Halfway up a serving robot's steel column, a plastic waist plate holds the body's front covers. It needs something on the column to sit on. The datum is the column's axis, at the waist plate's underside; -y is the front.

- Column: 40 x 40 mm steel tube with 4 mm corner radii.
- The waist plate is 20 mm thick and is held by four M4 x 25 screws from above, at (±36, -56) and (±36, 28).
- The two front screws also hold a cable plug block, whose ears add 2 mm under their heads.
- A 10 mm square post sticks out of the column's rear face; its top is 5 mm below the datum.
- Load: about 30 N of covers, and a 100 N knock from a chair.
- 300 a year, indoors.

Only 5 mm is free above the post at the rear, so this is a flat 4 mm plate, 1 mm clear of it. It is laser-cut from S235 and welded to the column.

The outline is 92 × 110 mm with its middle 13 mm ahead of the axis, because the front screws sit further out than the rear ones. At least 10 mm of steel remains from each screw's centre to the edge. With 130 N at the front screws, 36 mm from the column's face, the plate bends with 4.7 N m / 245 mm³ = 19 MPa.

The window is 40.6 mm square, so the plate slides down the tube. It is cut 0.25 mm off centre: the front edge bears on the column and locates the plate, and the play lies at the back.

The four holes are tapped M4, so no nuts are needed underneath. The front screws engage 25 - 22 = 3 mm, a little over four threads.

The part in FreeCAD (millimetres):

```python
"""Waist collar. Its underside is z = 0; the waist plate's underside, the brief's datum, is at z = 4."""

import FreeCAD as App
import Part
from FreeCAD import Vector

JUNCTION = ((0, -56), (56, 24, 30), (72, 0))
COLUMN = 40
TUBE_WALL = 2
WELD_PLAY, WELD_SHIFT = 0.6, 0.25  # of a cut window round stock, which bears on one side of it
COLLAR = (92, 110)
COLLAR_T = 4
COLLAR_SHIFT = -13
COLLAR_SCREW_Y = 28
BOTH = (1, -1)


def unit_screws(unit, side=1):
    (x, y), _, (dx, dy) = unit
    return [(side * x + s * dx / 2, y + s * dy / 2) for s in BOTH]


COLLAR_SCREWS = [*unit_screws(JUNCTION), *((x, COLLAR_SCREW_Y) for x, _ in unit_screws(JUNCTION))]


def rounded_rectangle(width, height, radius, y):
    """A face in XY, centred on (0, y)."""
    dx, dy = width / 2 - radius, height / 2 - radius
    corners = [(dx, dy, 0), (-dx, dy, 90), (-dx, -dy, 180), (dx, -dy, 270)]
    arcs = [
        Part.makeCircle(radius, Vector(cx, y + cy, 0), Vector(0, 0, 1), angle, angle + 90)
        for cx, cy, angle in corners
    ]
    edges = []
    for arc, following in zip(arcs, arcs[1:] + arcs[:1]):
        edges += [arc, Part.makeLine(arc.Vertexes[-1].Point, following.Vertexes[0].Point)]
    return Part.Face(Part.Wire(edges))


def plate(outline, t, *holes):
    """A flat piece with groups of round holes (places, diameter)."""
    flat = outline.extrude(Vector(0, 0, t))
    for spots, d in holes:
        flat = flat.cut([Part.makeCylinder(d / 2, t + 2, Vector(x, y, -1)) for x, y in spots])
    return flat


window = rounded_rectangle(COLUMN + WELD_PLAY, COLUMN + WELD_PLAY, 2 * TUBE_WALL, WELD_SHIFT)

result = plate(rounded_rectangle(*COLLAR, 10, COLLAR_SHIFT).cut(window), COLLAR_T, (COLLAR_SCREWS, 4))
Part.show(result)
```
